Live metal strips, 0.25 mm thick, are welded across the ends of two cells lying side by side in a battery pack. The cells are 18.6 mm in diameter with axes 19.1 mm apart, and the strips reach 14.6 mm either side of the middle and 5 mm above the axes; below, they run down to a circuit board 11.5 mm under the axes, where paste is later laid over their feet. A shrink tube then draws in round the edges of the cell ends but leaves the middle open. An insulating, flame-retardant cover is wanted there, stiff enough to resist a finger or a dropped screw. With two ends to a battery, the yearly number is 100,000.

The open middle needs more body than a wrapping film, so the cover is 0.5 mm flame-retardant polycarbonate. It comes adhesive-backed and is die cut, then stuck straight onto the strips.

Its outline follows the pair of cells: a slot shape of 36.8 x 18.2 mm with fully round ends. The cells together measure 37.7 x 18.6 mm, so the cover stays 0.45 mm inside them at each side and 0.2 mm at top and bottom. No edge then stands out to cut the tube as it shrinks.

The cover reaches 18.4 mm either side of the middle, 3.8 mm past the strips. Its lower edge is 11.5 - 9.1 = 2.4 mm above the board. The paste closes that gap over the strips' feet, so the cover needs no cut-outs and one shape serves both ends.

The part in OpenSCAD (millimetres):

```openscad
// End cover.

$fn = 96;

cover_w = 36.8;
cover_h = 18.2;
cover_t = 0.5;

// Slot centred on the origin, length measured over the round ends.
module slot(length, diameter) {
    hull()
        for (x = [-1, 1])
            translate([x * (length - diameter) / 2, 0])
                circle(d = diameter);
}

linear_extrude(height = cover_t)
    slot(cover_w, cover_h);
```
